- Holds a depth camera behind a window in a vehicle's wall and closes the window against dust.
- Wall: 2 mm painted aluminium. Window: 98 x 56 mm, corner radius 8. Datum: window centre, on the wall's inner face.
- Camera: 90 x 25 x 25 mm, two M3 threads 45 mm apart in its back, cable leaving the back 36 mm from its middle.
- It looks out 20° downward and must stay behind the wall.
- Free room inside: 60 mm deep, and 38 mm above the datum.
- Load: the 72 g camera and knocks in driving.
- 400 a year; the tool may cost €10,000 at most.

Four hundred identical pods a year justify a small mould, if it stays simple. I use ABS in a two-plate tool without slides.

The recess therefore opens one way only, with 1.5° of draft and 3 mm walls. Its mouth matches the window. A 3 mm flange of 114 × 72 mm lies on the wall's inner face as a bonding area; it reaches 36 mm above the centre, inside the 38 allowed.

The floor is tilted by 20°, which aims the camera without a bracket. The camera's upper front edge stays about 3 mm behind the wall's inner face. A 2 mm ledge, 7 mm down, narrows the recess, yet leaves about 1 mm beside each end of the camera.

The two screw holes and the 12 mm cable port stand square to the tilted floor, so moulding them would need slides. They are drilled afterwards in a jig.

CAD program (CadQuery, mm):

```python
"""Camera pod."""

import math
import cadquery as cq

CLEAR = {2.5: 2.9, 3: 3.4, 4: 4.5, 5: 5.5, 6: 6.6, 8: 9, 10: 11}
WINDOW_W = 98
WINDOW_H = 56
WINDOW_R = 8
CAMERA_TILT = 20
CAMERA_BACK = (31, 11)
CAMERA_PITCH = 45
POD_WALL, POD_DRAFT, POD_LEDGE, POD_LEDGE_DEPTH = 3, 1.5, 2, 7


def polar(r, angle):
    return r * math.cos(math.radians(angle)), r * math.sin(math.radians(angle))


def circle_of(pcd, count, start=0):
    return [polar(pcd / 2, start + 360 * k / count) for k in range(count)]


CAMERA_SEAT = cq.Plane(
    origin=(0, CAMERA_BACK[1], -CAMERA_BACK[0]),
    xDir=(1, 0, 0),
    normal=(0, -polar(1, CAMERA_TILT)[1], polar(1, CAMERA_TILT)[0]),
)
CAMERA_SPOTS, CAMERA_PORT, PORT_D = circle_of(CAMERA_PITCH, 2), (36, 0), 12


def drafted(grow, depth):
    """The window outline, grown by `grow`, narrowing downwards from z = 0."""
    outline = (
        cq.Sketch()
        .rect(WINDOW_W + 2 * grow, WINDOW_H + 2 * grow)
        .vertices()
        .fillet(WINDOW_R + grow)
    )
    return (
        cq.Workplane("XY")
        .placeSketch(outline)
        .extrude(depth, taper=POD_DRAFT)
        .rotate((0, 0, 0), (1, 0, 0), 180)
    )


def recess(wall):
    """The drafted recess of a camera, with the ledge inside its mouth, grown by `wall`."""
    below_seat = (
        cq.Workplane(CAMERA_SEAT)
        .workplane(offset=-wall)
        .rect(2 * WINDOW_W, 2 * WINDOW_W)
        .extrude(-60)
    )
    return (
        drafted(wall - POD_LEDGE, 60)
        .cut(below_seat)
        .faces("<Z")
        .edges()
        .fillet(1.5 + wall)
        .union(drafted(wall, POD_LEDGE_DEPTH + wall))
    )


drilled = True

flange = (
    cq.Workplane("XY")
    .rect(WINDOW_W + 16, WINDOW_H + 16)
    .extrude(-POD_WALL)
    .edges("|Z")
    .fillet(WINDOW_R + 8)
)

pod = recess(POD_WALL).union(flange).cut(recess(0))
if drilled:
    screws = cq.Workplane(CAMERA_SEAT).pushPoints(CAMERA_SPOTS).circle(CLEAR[3] / 2).extrude(-POD_WALL)
    port = cq.Workplane(CAMERA_SEAT).center(*CAMERA_PORT).circle(PORT_D / 2).extrude(-POD_WALL)
    pod = pod.cut(screws).cut(port)

result = pod
```
